A tabletop robot's head is a single servo that stands on its own output horn and turns 90° each way. We need the part under it, which closes the top of the torso. Measured from the middle of the torso, the horn's axis is 3 mm toward the back. The horn is 20 mm across, with four M2 threads on a 14 mm circle and a centre screw whose collar is 7.5 mm wide. Two side walls stand 117.4 mm apart inside. Their tops bend inward over this part with a 1.5 mm inside radius, and have clearance holes for M3 at ±50 mm sideways and ±11 mm fore and aft. The front and rear walls measure 43.5 mm over their outer faces and end just below. The servo can stall at 1.47 N m, and hands can reach only the top once the torso is closed. Yearly need: 300.

The head's torque acts in the plane of this part, where even thin sheet is stiff, so a flat laser-cut plate of 1.5 mm aluminium is enough. It measures 114.4 × 43.5 mm: the width stops 1.5 mm short of each side wall, just where the wall's inside bend begins, and the depth covers the front and rear walls.

Since nobody can hold a nut inside the closed torso, four 4.2 mm holes take self-clinching M3 nuts, pressed in from below before the powder coat. The side walls' screws then go in from above. The horn gets four 2.4 mm holes, with its screws put in from below before the torso is closed. An 8 mm hole in their middle lets the centre screw's collar through.

CAD program (OpenSCAD, mm):

```openscad
// Deck.

$fn = 96;

SHEET = 1.5;  // frame; every inside bend radius is one thickness
COAT = 0.05;  // powder, on each face
M2_CLEAR = 2.4;
CLINCH_HOLE = 4.2;
SERVO_HEIGHT = 40.4;
SERVO_FACE = SERVO_HEIGHT / 2;
DISC_FACE = 24.5;
DISC_CIRCLE = 14;
DISC_HOLES = [[DISC_CIRCLE / 2, 0], [0, DISC_CIRCLE / 2], [-DISC_CIRCLE / 2, 0], [0, -DISC_CIRCLE / 2]];
CENTRE_HOLE = 8;
YOKE_REACH = 24;
SHOULDER_X = 87;
SHOULDER_SERVO_X = SHOULDER_X - YOKE_REACH - DISC_FACE;
SIDE_X = SHOULDER_SERVO_X + SERVO_FACE;  // inside of a side plate
INSIDE_Y = SERVO_FACE + COAT;  // inside of the front and the rear plate, whose coat lies on the hip servos
TORSO_Y = INSIDE_Y + SHEET;
DECK_SCREW_X = 50;
DECK_SCREW_Y = 11;
HEAD_Y = 3;
CORNER_RADIUS = 1.5;

module holes(points, diameter = M2_CLEAR) {
    for (p = points)
        translate(p) circle(d = diameter);
}

module rounded_rectangle(width, height, radius) {
    offset(r = radius)
        square([width - 2 * radius, height - 2 * radius], center = true);
}

DECK_SCREWS = [for (x = [1, -1], y = [1, -1]) [x * DECK_SCREW_X, y * DECK_SCREW_Y]];

module deck() {
    linear_extrude(height = SHEET)
        difference() {
            rounded_rectangle(2 * (SIDE_X - SHEET), 2 * TORSO_Y, CORNER_RADIUS);
            translate([0, HEAD_Y]) {
                holes([[0, 0]], CENTRE_HOLE);
                holes(DISC_HOLES);
            }
            holes(DECK_SCREWS, CLINCH_HOLE);
        }
}

deck();
```
